Needed: a plate for each end of a permanent magnet rotor, 400,000 a year. It keeps ten magnets from creeping out endways, and it is where we drill material away to balance the rotor, up to 3 g mm at each end.

The shaft's seat is 16.08 mm in diameter. The magnets lie between radius 11.5 and 14.3, with alternating poles, and end flush with the core. A glass wrap covers them up to radius 14.5 and must not ride on the plate. On one end of the core, five ridges stand 0.25 mm high, 1.6 long and 0.8 wide. They are at radius 10.6, 72° apart.

The shaft's collar can be set to suit a plate of up to 2 mm. The rotor turns at up to 5,000 rpm and reaches about 120 °C.

A steel plate would lead flux from each magnet's end straight to its neighbour, so the plate has to be non-magnetic. Brass C260 is, and it is also heavy, which helps balancing: a 3 mm drilling 1 mm deep removes 0.06 g, and at radius 12 that is 0.7 g mm. Five side by side cover the 3 g mm. Aluminium would need about three times as many.

At 1.5 mm thick, the plate leaves half a millimetre under such a drilling. The drilling must be made with a flat-ended cutter. An ordinary 3 mm drill has a point 0.9 mm long: 1 mm deep at its tip it removes only 0.024 g, and 1 mm deep at full diameter it breaks through to the magnets. The plate's outside is 28.4 mm, radius 14.2. That covers the magnets' ends almost fully but stays 0.1 mm below their crowns, so the wrap touches only magnets.

The 16 mm bore presses onto the seat with the core. Five 2 mm holes at radius 10.6 clear the ridges and let the plate lie flat. Both ends use the same plate; at the end without ridges the holes do nothing. It is stamped from strip and tumbled.

The model, in OpenSCAD:

```openscad
// Rotor end plate. Closes the stack and the magnets in, with holes for the last sheet's dimples; the dimples that are drilled to balance each rotor are left off

$fn = 96;

DIMPLE_ROOM_D = 2;
POLES = 10;
CORE_BORE = 16;
CORE_DIMPLE_R = 10.6;
END_PLATE_D = 28.4;
END_PLATE_T = 1.5;

module core_dimples() {
    for (i = [0 : POLES / 2 - 1])
        rotate(180 / POLES + i * 720 / POLES)
            translate([CORE_DIMPLE_R, 0])
                children();
}

module plate() {
    linear_extrude(END_PLATE_T)
        difference() {
            circle(d = END_PLATE_D);
            circle(d = CORE_BORE);
            core_dimples()
                circle(d = DIMPLE_ROOM_D);
        }
}

plate();
```
